We need the driven pulley for the base joint of a handling arm, 400 a year. It sits on the hollow input shaft of a reducer and is driven by an HTD 5M belt, 12 mm wide, from a 32-tooth motor pulley. It must turn 1.25 times slower than the motor.

Measure everything from the shaft's end face. The shaft is 45 mm outside and 36 inside, with six M3 threads in its end on a 40.5 mm circle. The motor pulley has one flange, whose inner face lies 10 mm beyond the shaft's end; the belt's centre line runs 3 mm beyond the shaft's end. A motor plate stands 12 mm beyond, and the casting starts 11.5 mm back. A 33 mm cable tube passes through the middle and turns slowly while the pulley spins, so they mustn't touch. Expect 5 N m at the peak and 4,800 rpm, in a closed, dry housing.

32 × 1.25 gives 40 teeth, 62.5 mm over the tips. Turned 6061 with milled teeth is light for a part at 4,800 rpm, and the belt pulls only about 5 / 0.032 = 160 N.

A 45 mm recess, 5.5 mm deep, fits over the shaft and centres the pulley. Six M3 screws clamp a 6.8 mm web to the shaft's end, so no key is needed in the thin hollow shaft. Their heads lie in a 3.2 mm recess and stay clear of the motor plate. The bore is 35 mm, which leaves 1 mm all round the cable tube.

The motor pulley guards the far side of the belt, so this one has a single flange on the reducer's side, 2 mm high and flared. The teeth are 14 mm long, for 1 mm of play at each edge of the belt. Overall the pulley runs from 5.5 mm behind the shaft's end to 10 mm beyond it, inside the room given.

CAD program (FreeCAD, mm):

```python
"""J1 bolted pulley. z = 0 is the flange's outer face, 5.5 mm behind the shaft's end; z runs away from the reducer."""

import math

import FreeCAD as App
import Part
from FreeCAD import Vector

X, Y, Z = Vector(1, 0, 0), Vector(0, 1, 0), Vector(0, 0, 1)
CLEARANCE = 3.4  # ISO 273 medium
LEAD = 0.5  # lead-in chamfer of bores and spigots

SHAFT = 45
INPUT_CIRCLE = (40.5, 6)  # threads in the end of the input shaft: circle, count

# Groove of an HTD pulley: a round root, flanks that flare by so many degrees, and rounded tips
DEPTH, ROOT, FLARE, TIP = 2.16, 1.56, 7, 0.48
PITCH_LINE = 0.57  # over the tips

PITCH, WIDTH, TEETH = 5, 12, 40  # HTD belt stage
RIM, RIM_HEIGHT, RIM_FLARE, BELT_PLAY = 1.5, 2, 0.4, 1
PULLEY_RECESS, PULLEY_SEAT = 3.2, 5.5
TUBE = 33  # outside
TUBE_PLAY = 1

r = TEETH * PITCH / math.tau - PITCH_LINE  # of the pulley's tips
top = RIM + WIDTH + 2 * BELT_PLAY  # one flange, and teeth as long as the two flanges of the stage are apart
rim, floor = r + RIM_HEIGHT, top - PULLEY_RECESS
recess = INPUT_CIRCLE[0] / 2 + 3.3
hole, seat = TUBE / 2 + TUBE_PLAY, SHAFT / 2


def turn(profile):
    """Revolves a profile of (radius, z) about z."""
    points = [Vector(radius, 0, z) for radius, z in profile]
    return Part.Face(Part.makePolygon(points + points[:1])).revolve(Vector(), Z, 360)


def groove_flank():
    """Of the groove on +x: the centres of its root and of the tip on its +y side, and the flank's normal, into the tooth."""
    flare = math.radians(FLARE)
    along = Vector(math.cos(flare), math.sin(flare), 0)
    normal = Vector(-math.sin(flare), math.cos(flare), 0)
    root = X * (r - DEPTH + ROOT)
    foot = root + normal * (ROOT + TIP)
    reach = math.sqrt((r - TIP) ** 2 - foot.dot(normal) ** 2) - foot.dot(along)
    return root, foot + along * reach, normal


def make_groove(start, length):
    """The groove on +x, as a solid to cut away."""
    root, tip, normal = groove_flank()
    outward = tip * (1 / tip.Length)
    halfway = outward - normal
    low, high, land = root + normal * ROOT, tip - normal * TIP, tip + outward * TIP
    middle = tip + halfway * (TIP / halfway.Length)

    def other(p):
        return Vector(p.x, -p.y, p.z)

    edges = [
        Part.LineSegment(low, high),
        Part.Arc(high, middle, land),
        Part.LineSegment(land, land + X),
        Part.LineSegment(land + X, other(land + X)),
        Part.LineSegment(other(land + X), other(land)),
        Part.Arc(other(land), other(middle), other(high)),
        Part.LineSegment(other(high), other(low)),
        Part.Arc(other(low), root - X * ROOT, low),
    ]
    face = Part.Face(Part.Wire([edge.toShape() for edge in edges]))
    return face.translated(Z * start).extrude(Z * length)


pulley = turn([
    (seat + LEAD, 0), (rim, 0), (rim, RIM - RIM_FLARE), (r, RIM), (r, top), (recess, top),
    (recess, floor), (hole, floor), (hole, PULLEY_SEAT), (seat, PULLEY_SEAT), (seat, LEAD),
])

groove = make_groove(RIM, top - RIM)
pulley = pulley.cut([groove.rotated(Vector(), Z, 360 * k / TEETH) for k in range(TEETH)])

# Clearance holes
circle, count = INPUT_CIRCLE
screw_hole = Part.makeCylinder(CLEARANCE / 2, floor - PULLEY_SEAT + 0.2, Vector(circle / 2, 0, PULLEY_SEAT - 0.1))
pulley = pulley.cut([screw_hole.rotated(Vector(), Z, 360 * k / count) for k in range(count)])

result = pulley
Part.show(result)
```
